Two coaxial knobs hang under a microscope's stage. The upper one drives the stage fore and aft by 53 mm, through this part, which turns on a brass post that travels with the stage, and rolls along a fixed brass rack.

All heights are measured downward from a shoulder on the post.
- Post: 7.95 mm in diameter; the shoulder is 9.97 mm across. The stage lies 0.3 mm above it.
- Rack: module 0.5, cut for a right-hand helix of 20 degrees, from 0.5 to 3.5 mm. Its pitch line is 7.18 mm from the post's axis.
- Knob: 10.0 mm bore from 32 to 46.5 mm, with two M3 set screws at 35 mm.
- A spring washer, 8.2 x 14 mm, rests on a support at 47 mm. It presses upward with 25 N when 0.5 mm high.
- Abuse: 0.2 N m on the knob with the stage at its stop.
- Greased; drips and 70% ethanol may reach it.
- Quantity: 5,000 a year.

Pinion and sleeve are one piece, so no joint between them can slip. It is turned from 303 stainless steel, reamed and then hobbed. This steel machines well, withstands drips and runs well on brass.

The rack's distance calls for 27 teeth. One turn moves the stage 2 x 3.14 x 7.18 = 45 mm, so the whole travel takes little more than one turn. The teeth are 4 mm wide and overlap the 3 mm rack by 0.5 mm on both sides. At 0.2 N m they carry 200 / 7.18 = 28 N, or about 28 / (3 x 0.5 x 0.35) = 53 MPa, which is low for steel.

The helix also pushes along the axis, with 28 x tan 20° = 10 N. The washer's 25 N keeps the barrel on its shoulder against that.

The 8 mm bore leaves 0.05 mm for grease. Below the teeth the sleeve is 9.96 mm, a slip fit in the knob and smaller than the tooth roots, so the hob runs out freely. It ends at 46.5 mm, level with the knob's seat for the washer.

The part in build123d (millimetres):

```python
"""Control barrel. z points up, and the post's shoulder is at z = 0.5."""

from collections import namedtuple
from math import acos, atan, cos, degrees, pi, radians, sin, tan
from build123d import *

Turned = namedtuple("Turned", "outside inside threads knurl", defaults=((), (), None))
Gear = namedtuple("Gear", "module teeth shift helix", defaults=(0, 0))
UP = (0, 0, 1)
CUT = Mode.SUBTRACT
RMS = 20.32
PITCH = {1.6: 0.35, 2: 0.4, 2.5: 0.45, 3: 0.5, 4: 0.7, 5: 0.8, RMS: 0.706, 28: 1}
BACKLASH = 0.04
FORE_PINION = Gear(0.5, 27, 0, 20)
BARREL = Turned([(9.5, -46), (9.96, -45.7), (9.96, -3.5), (15.4, -3.5), (15.4, 0.5)], [(8, -46), (8, 0.5)])


def polar(r, angle):
    return r * cos(radians(angle)), r * sin(radians(angle))


def pitch_r(gear):
    return gear.module * gear.teeth / 2 / cos(radians(gear.helix))


def outline(points):
    """A face from corners (x, y), arcs (x, y on the way, x, y at the end) and tangent arcs (any label, x, y)."""
    edges = []
    for a, b in zip(points, [*points[1:], points[0]]):
        if len(b) == 4:
            edges.append(Edge.make_three_point_arc(a[-2:], b[:2], b[2:]))
        elif len(b) == 3:
            edges.append(Edge.make_tangent_arc(a[-2:], edges[-1] % 1, b[1:]))
        elif a[-2:] != b:
            edges.append(Edge.make_line(a[-2:], b))
    face = Face(Wire(edges))
    return face if face.normal_at().Z > 0 else -face


def spun(points):
    """A solid about z from an outline of (radius, z)."""
    with BuildPart() as part:
        revolve(Plane.XZ * outline(points), Axis.Z)
    return part.part


def peg(at, way, d, length, taper=1):
    """A boss or core pin, d at its tip, that widens along way."""
    return Solid.make_cone(d / 2, d / 2 + length * tan(radians(taper)), length, Plane(at, z_dir=way))


def drill_size(hole):
    if hole.kind.startswith("tap"):
        return round((hole.d - PITCH[hole.d]) * 20) / 20
    return round(hole.d - 0.2, 1) if hole.kind.startswith("ream") else hole.d


def drill_depth(hole):
    return hole.depth + (3 * PITCH[hole.d] if hole.kind == "tap blind" else 0)


def bored(holes):
    cutters = []
    for hole in holes:
        r, core, deep = hole.d / 2, drill_size(hole) / 2, drill_depth(hole)
        wall = [] if hole.kind == "sink" else [(r, hole.depth)]
        floor = [(core, hole.depth), (core, deep), (0, deep + 0.6 * core)] if hole.kind.endswith("blind") else [(0, hole.depth)]
        cutters.append(Plane(hole.at, z_dir=hole.way) * spun([(0, 0), (r, 0), *wall, *floor]))
    return cutters


def turned(shape, holes=()):
    inside = shape.inside or [(0, shape.outside[0][1]), (0, shape.outside[-1][1])]
    points = [(d / 2, *rest) for d, *rest in (*shape.outside, *inside[::-1], shape.outside[0])]
    with BuildPart() as part:
        with BuildSketch(Plane.XZ):
            with BuildLine():
                for a, b in zip(points, points[1:]):
                    RadiusArc(a[:2], b[:2], -b[2]) if len(b) == 3 else Line(a[:2], b)
            make_face()
        revolve(axis=Axis.Z)
        if shape.knurl:
            d, z0, z1 = shape.knurl
            with BuildSketch(Plane.XY.offset(z0 - 0.3)):
                with PolarLocations(d / 2, min(round(pi * d), 120)):
                    RegularPolygon(0.3, 4)
            extrude(amount=z1 - z0 + 0.6, mode=CUT)
        if holes:
            add(bored(holes), mode=CUT)
    return part.part


def toothed(gear, z, width, turn=0):
    """An involute gear with a tooth at the angle turn, half way up."""
    pitch, slope = pitch_r(gear), tan(radians(20)) / cos(radians(gear.helix))
    base, tip, root = pitch * cos(atan(slope)), pitch + gear.module * (1 + gear.shift), pitch - gear.module * (1.25 - gear.shift)
    at_base = (pi / 2 + 2 * gear.shift * tan(radians(20))) / gear.teeth - BACKLASH / 2 / pitch + slope - atan(slope)
    twist, low = degrees(width * tan(radians(gear.helix)) / pitch), max(base, root)

    def flank(r, side, k):
        roll = acos(min(base / r, 1))
        return polar(r, turn - twist / 2 + 360 * k / gear.teeth + side * degrees(at_base - tan(roll) + roll))

    points = []
    for k in range(gear.teeth):
        points += [flank(root, -1, k), flank(low, -1, k), flank((low + tip) / 2, -1, k) + flank(tip, -1, k),
                   flank(tip, 1, k), flank((low + tip) / 2, 1, k) + flank(low, 1, k), flank(root, 1, k)]
    face = Pos(0, 0, z) * outline(points)
    return Solid.extrude_linear_with_rotation(face, (0, 0, z), (0, 0, width), twist) if twist else Solid.extrude(face, (0, 0, width))


shape = BARREL
gear = FORE_PINION
turn = 90

d = max(p[0] for p in shape.outside)
z0, z1 = [p[1] for p in shape.outside if p[0] == d]
with BuildPart() as part:
    add(turned(shape))
    with BuildPart(mode=CUT):
        add(peg((0, 0, z0), UP, d + 2, z1 - z0))
        add(toothed(gear, z0, z1 - z0, turn), mode=CUT)

result = part.part
```
